- Closes a servo motor's rear, carrying bearing, encoder and connectors. 8,000 yearly; dust, 125 °C.
- Datum: housing joint on the axis; angles anticlockwise from the right, seen from the front.
- Housing: 103 bore, 113.7 square with corners notched to 73 mm flats for the mounting bolts; four M5 threads, 120 circle, 30° above and below horizontal.
- Bearing: 40 × 12, floating, 3 to 15 forward; 2 mm behind it for a 39 mm wave spring. 319 N radial, 80 N axial. The 17 mm shaft passes through.
- Winding's board: 98 across, 56 bore, 7 to 8.6 forward. Its headers end 6 behind: 9 × 19 at radius 35, 165°; 6 round at radius 33, 345°.
- Encoder, 50 across, ends 31.2 behind; its plate sits 6 behind on two M3, 62 circle, 30° and 210°.
- Earth screw: M4, radius 37, 82°, 6 behind.
- Connectors: seats 56.85 up, 21 each side, 16 behind; M3 on 22.6 squares, 18 mm lead bores.
- Cover: 92 pilot, joint 31 behind; four 3.5 mm tapping screws, 101 circle, 45°.

So many seats at different heights suit one A380 die casting. Everything draws along the axis except the two connector wells, which one slide forms from above. They taper from about 21.5 mm, wide enough for leads with their plugs. The metal between them is cored out, leaving nearly 4 mm to each well, but only 1.2 mm beside the two inner connector threads near the cover.

A 4 mm web parts winding from encoder. Its windows leave at least 1.3 mm round the large header and 1.6 mm round the small one, for rubber seals.

The bearing seat is turned to 40.02 mm so the ring can slide under its spring. An O-ring groove in the seat stops it from turning. The seat and the 103 mm spigot are cut from the same side, which keeps the rotor central.

Two bosses for the encoder plate and one for the earth screw are faced to one height. The top is milled flat for the connectors' seals; their threads are 7 mm deep.

The part in build123d (millimetres):

```python
"""Rear shield. z = 0 is its joint with the housing; z points forward, y up.

Sizes named ..._AT are depths behind the motor's front mounting face.
"""

from math import cos, radians, sin, tan
from build123d import *

FRAME = 113.7
AXIS_HEIGHT = FRAME / 2
TIE_CIRCLE, TIE_ANGLE = 120, 30  # housing's screw circle, either side of each centre line; this part uses the four beside the horizontal
TIE_HOLE = 5.5
STOCK = 0.6
DRAFT, CORE_DRAFT = 1.5, 2
CAST_FILLET, LEAST_FILLET = 1, 0.6
LEAD_IN = 0.5
SPIGOT_PLAY = 0.04
GLAND_DEPTH = 1.6
GLAND_W = 2.65
GLAND_FROM_FACE = 1.4
CREEP_GLAND_DEPTH = 1.3
CREEP_GLAND_W = 2.15
SMALL_THREAD = 3
SMALL_CORE = 2.5
EARTH_THREAD = 4
PIN_CORE_D = 3.2
REAR_OD = 40
REAR_W = 12
REAR_AT = 125
SPRING_ROOM = 2
HOUSING_END_AT = 140
FLAT_W, FLAT_R = 73, 3
NOTCH_R = 12  # corner notch, as on the housing; clears the M8 washer of a mounting bolt
REAR_REGISTER_D = 103
PHASE_CIRCLE = 70
PHASE_ANGLE = 165
HEADER_L = 19
HEADER_W = 9
HEADER_R = 1.5
SENSOR_CIRCLE = 66
SENSOR_ANGLE = 345
SHIELD_L, SHIELD_PLATE_T, SHIELD_SPIGOT_H, SHIELD_SPIGOT_ID = 31, 5, 6, 95
TUB_D, TUB_BORE, TUB_BORE_L = 100, 92, 6
WEB_T, REAR_HUB_D, REAR_HUB_H, SHAFT_HOLE = 4, 48, 15, 19
WEB_FACE = HOUSING_END_AT - REAR_AT - REAR_W - SPRING_ROOM
BOSS_D, BOSS_TOP = 8, -6
PLATE_CIRCLE, PLATE_ANGLE = 62, 30  # torque plate screws
EARTH_CIRCLE, EARTH_ANGLE = 74, 82
WINDOW_GAP, WINDOW_DRAFT, SENSOR_HOLE = 1.7, 5, 10  # round the headers
BLOCK_H, WELL_D, WELL_DEPTH = 26, 21.5, 28  # under the connectors
BLOCK_CORE_Y, BLOCK_CORE_W, BLOCK_CORE_T = 51.2, 14.4, 6  # pocket between the wells
CORNER_CORES = ((32.4, 44.8, PIN_CORE_D, 7), (31, 52, 5, 2.2))  # x, y, diameter, depth from the joint face as cast
LUG_CIRCLE, LUG_R, LUG_PILOT, LUG_PILOT_L = 101, 4.3, 3.2, 12  # cover screws, ST3.5 in a light-metal casting
CONNECTOR_PITCH, SWIVEL_AT = 42, 156
BASE_SCREW_PITCH = 22.6
BASE_THREAD_L = 7
BASE_DRILL_L = 8.5


def polar(radius, angle):
    return radius * cos(radians(angle)), radius * sin(radians(angle))


def lean(height, angle=DRAFT):
    """How far a drafted wall moves over its height."""
    return height * tan(radians(angle))


def corners_at(sketch, points):
    return [v for v in sketch.vertices() if any(abs(v.X - x) + abs(v.Y - y) < 0.01 for x, y in points)]


def rounded_outline(corners):
    """A closed outline of (x, y, radius) corners."""
    with BuildSketch() as outline:
        Polygon(*[(x, y) for x, y, _ in corners], align=None)
        for radius in sorted({r for _, _, r in corners if r}):
            fillet(corners_at(outline, [(x, y) for x, y, r in corners if r == radius]), radius)
    return outline.sketch


def half_section(points, rounded=(), radius=CAST_FILLET, eased=()):
    """A closed outline of (r, z) points, ready to revolve about z; eased corners get the least radius of a die."""
    with BuildSketch(Plane.XZ) as section:
        with BuildLine():
            Polyline(*points, close=True)
        make_face()
        if rounded:
            fillet(corners_at(section, [points[k] for k in rounded]), radius)
        if eased:
            fillet(corners_at(section, [points[k] for k in eased]), LEAST_FILLET)
    return section.sketch


def spigot_cut(diameter, height, face, way, reach):
    """What the lathe takes from round a spigot: joint face, O-ring groove and lead-in."""
    r, z = (diameter - SPIGOT_PLAY) / 2, lambda h: face + way * h
    floor, near, far = diameter / 2 - GLAND_DEPTH, GLAND_FROM_FACE, GLAND_FROM_FACE + GLAND_W
    return [(FRAME, face), (r, face), (r, z(near)), (floor, z(near)), (floor, z(far)), (r, z(far)), (r, z(height - LEAD_IN)),
            (r - LEAD_IN, z(height)), (reach, z(height)), (reach, z(height + 2 * STOCK)), (FRAME, z(height + 2 * STOCK))]


def creep_gland(bearing_od, middle):
    """The groove for the O-ring round a bearing's outer ring."""
    return Pos(0, 0, middle - CREEP_GLAND_W / 2) * ring(bearing_od + 2 * CREEP_GLAND_DEPTH, bearing_od - 1, CREEP_GLAND_W)


TIE_ANGLES = [90 * k + side * TIE_ANGLE for k in range(4) for side in (-1, 1)]
TIES = [polar(TIE_CIRCLE / 2, a) for a in TIE_ANGLES]
REAR_TIES = [(x, y) for x, y in TIES if abs(x) > abs(y)]
LUGS = [polar(LUG_CIRCLE / 2, 45 + 90 * k) for k in range(4)]
PLATE_BOSSES = [polar(PLATE_CIRCLE / 2, PLATE_ANGLE + a) for a in (0, 180)]
EARTH_BOSS = polar(EARTH_CIRCLE / 2, EARTH_ANGLE)
WELLS = [(side * CONNECTOR_PITCH / 2, HOUSING_END_AT - SWIVEL_AT) for side in (-1, 1)]
BASE_SCREWS = [(i * BASE_SCREW_PITCH / 2, j * BASE_SCREW_PITCH / 2) for i in (-1, 1) for j in (-1, 1)]
PHASE_PLACE, SENSOR_PLACE = polar(PHASE_CIRCLE / 2, PHASE_ANGLE), polar(SENSOR_CIRCLE / 2, SENSOR_ANGLE)


def blind_core(across, along, depth):
    """A drafted pocket that hollows a heavy place of the casting."""
    with BuildPart() as core:
        with BuildSketch():
            if across == along:
                Circle(across / 2)
            else:
                RectangleRounded(across, along, min(2, 0.45 * across, 0.45 * along))
        extrude(amount=depth)
        draft(core.faces().filter_by(Plane.XY, reverse=True), Plane.XY, CORE_DRAFT)
        fillet(core.edges().group_by(Axis.Z)[-1], 0.8 * CAST_FILLET)
    return core.part


def housing_corners():
    """The extrusion's outline as (x, y, radius): a square with a notch behind each mounting bolt."""
    quarter = [(AXIS_HEIGHT, FLAT_W / 2, FLAT_R), (FLAT_W / 2, FLAT_W / 2, NOTCH_R), (FLAT_W / 2, AXIS_HEIGHT, FLAT_R)]
    return [(x * c - y * s, x * s + y * c, r) for c, s in ((1, 0), (0, 1), (-1, 0), (0, -1)) for x, y, r in quarter]


def housing_outline():
    return rounded_outline(housing_corners())


def lugged_drum(radius, depth, angle):
    """A drafted drum behind the parting, with the four lugs of the cover screws."""
    parting = Plane.XY.offset(STOCK)
    with BuildPart() as drum:
        with BuildSketch(parting) as outline:
            Circle(radius)
            with Locations(*LUGS):
                Circle(LUG_R)
            fillet([v for v in outline.vertices() if abs(v.X) > 20 < abs(v.Y) and abs(Vector(v).length - radius) < 0.01], 1.5)
        extrude(amount=-depth)
        draft(drum.faces().filter_by(GeomType.CYLINDER), parting, -angle)
    return drum.part


def well_cores():
    """The two tapered wells under the connectors."""
    with BuildPart() as wells:
        with BuildSketch(Plane.XZ.offset(-AXIS_HEIGHT - 2)):
            with Locations(*WELLS):
                Circle(WELL_D / 2)
        extrude(amount=WELL_DEPTH, taper=DRAFT)
    return wells.part


def lead_window(gap):
    """The power header's outline in its place, so much larger all round."""
    with BuildSketch() as window:
        with Locations(Location(PHASE_PLACE, PHASE_ANGLE)):
            RectangleRounded(HEADER_W + 2 * gap, HEADER_L + 2 * gap, HEADER_R + gap)
    return window.sketch


def tub_core():
    """The room round the encoder."""
    floor, back, r = WEB_FACE - WEB_T, -SHIELD_L - STOCK, TUB_BORE / 2 - STOCK / 2
    with BuildPart() as room:
        revolve(half_section([(0, floor), (r - lean(floor - back, 1.8), floor), (r, back), (0, back)], rounded=(1,)), Axis.Z)
    return room.part


def shield_casting():
    back, floor, depth = -SHIELD_L - STOCK, WEB_FACE - WEB_T, SHIELD_L + 2 * STOCK
    spigot_top, hub_top, bore = SHIELD_SPIGOT_H + STOCK, REAR_HUB_H + STOCK, REAR_OD / 2 - STOCK
    spigot, inner = REAR_REGISTER_D / 2 + STOCK, SHIELD_SPIGOT_ID / 2
    front = [(0, STOCK), (spigot, STOCK), (spigot - lean(SHIELD_SPIGOT_H, CORE_DRAFT), spigot_top), (inner + lean(SHIELD_SPIGOT_H, 4), spigot_top),
             (inner, WEB_FACE), (REAR_HUB_D / 2 + lean(REAR_HUB_H, CORE_DRAFT), WEB_FACE), (REAR_HUB_D / 2, hub_top),
             (bore + STOCK / 2, hub_top), (bore + STOCK / 2 - lean(REAR_HUB_H, 2.5), WEB_FACE + STOCK), (0, WEB_FACE + STOCK)]
    with BuildPart() as casting:
        with BuildSketch(Plane.XY.offset(STOCK)):
            add(housing_outline())
        extrude(amount=-SHIELD_PLATE_T - STOCK, taper=CORE_DRAFT)
        # tub with its lugs, and the block that carries the connectors
        add(lugged_drum(TUB_D / 2 + lean(depth, 1), depth, 1))
        with BuildSketch(Plane.XY.offset(STOCK)):
            with Locations((0, AXIS_HEIGHT + 1.5 * STOCK)):
                RectangleRounded(FLAT_W + 0.2, BLOCK_H, CAST_FILLET, align=(Align.CENTER, Align.MAX))
        extrude(amount=-depth, taper=1)
        revolve(half_section(front, rounded=(4, 5), eased=(8,)), Axis.Z)
        add(tub_core(), mode=Mode.SUBTRACT)
        add(well_cores(), mode=Mode.SUBTRACT)
        with Locations(Location((0, BLOCK_CORE_Y, back - STOCK), 90)):
            add(blind_core(BLOCK_CORE_T, BLOCK_CORE_W, SHIELD_L + STOCK - 1.2), mode=Mode.SUBTRACT)
        for x, y, diameter, length in CORNER_CORES:
            with Locations(*[Location((side * x, y, STOCK), (180, 0, 0)) for side in (-1, 1)]):
                add(blind_core(diameter, diameter, length), mode=Mode.SUBTRACT)
        # bosses for the torque plate and the earth lug
        with BuildSketch(Plane.XY.offset(floor)):
            with Locations(*PLATE_BOSSES, EARTH_BOSS):
                Circle(BOSS_D / 2 + 0.3)
        extrude(amount=BOSS_TOP - STOCK - floor, taper=5)
        # openings for the shaft and the two headers
        with BuildSketch(Plane.XY.offset(WEB_FACE + STOCK)):
            Circle(SHAFT_HOLE / 2 + 0.3)
            add(lead_window(WINDOW_GAP))
            with Locations(SENSOR_PLACE):
                Circle(SENSOR_HOLE / 2)
        extrude(amount=-WEB_T - STOCK, taper=WINDOW_DRAFT, mode=Mode.SUBTRACT)
    return casting.part


def ring(outside, bore, height, edge=0):
    with BuildPart() as part:
        with BuildSketch():
            Circle(outside / 2)
            Circle(bore / 2, mode=Mode.SUBTRACT)
        extrude(amount=height)
        if edge:
            chamfer(part.edges().filter_by(GeomType.CIRCLE), edge)
    return part.part


bore, tub, back, above = (REAR_OD + SPIGOT_PLAY / 2) / 2, TUB_BORE / 2, -SHIELD_L, REAR_HUB_H + 2 * STOCK
hub = [(0, above), (REAR_HUB_D, above), (REAR_HUB_D, REAR_HUB_H), (bore + LEAD_IN, REAR_HUB_H), (bore, REAR_HUB_H - LEAD_IN), (bore, WEB_FACE), (0, WEB_FACE)]
rear = [(0, back + TUB_BORE_L + 1), (tub - 1, back + TUB_BORE_L + 1), (tub, back + TUB_BORE_L), (tub, back + 2 * LEAD_IN), (tub + LEAD_IN, back),
        (FRAME, back), (FRAME, back - 2 * STOCK), (0, back - 2 * STOCK)]
with BuildPart() as shield:
    add(shield_casting())
    revolve(half_section(spigot_cut(REAR_REGISTER_D, SHIELD_SPIGOT_H, 0, 1, SHIELD_SPIGOT_ID / 2 - 2)), Axis.Z, mode=Mode.SUBTRACT)
    revolve(half_section(hub), Axis.Z, mode=Mode.SUBTRACT)
    add(creep_gland(REAR_OD, HOUSING_END_AT - REAR_AT - REAR_W / 2), mode=Mode.SUBTRACT)
    revolve(half_section(rear), Axis.Z, mode=Mode.SUBTRACT)
    split(bisect_by=Plane.XZ.offset(-AXIS_HEIGHT), keep=Keep.TOP)
    with Locations(*[(x, y, BOSS_TOP) for x, y in (*PLATE_BOSSES, EARTH_BOSS)]):
        Cylinder(BOSS_D / 2 + 1, 2 * STOCK, align=(Align.CENTER, Align.CENTER, Align.MAX), mode=Mode.SUBTRACT)
    with Locations(*REAR_TIES):
        Hole(TIE_HOLE / 2, 2 * SHIELD_PLATE_T)
    with Locations(*PLATE_BOSSES):
        Hole(SMALL_THREAD / 2, 2 * WEB_T)
    with Locations(EARTH_BOSS):
        Hole(EARTH_THREAD / 2, 2 * WEB_T)
    with Locations(*[(x, y, back) for x, y in LUGS]):
        Hole(LUG_PILOT / 2, LUG_PILOT_L)
    with Locations(Plane.XZ.offset(-AXIS_HEIGHT)), Locations(*WELLS), Locations(*BASE_SCREWS):
        Hole(SMALL_THREAD / 2, BASE_THREAD_L)
        Hole(SMALL_CORE / 2, BASE_DRILL_L)

result = shield.part
```
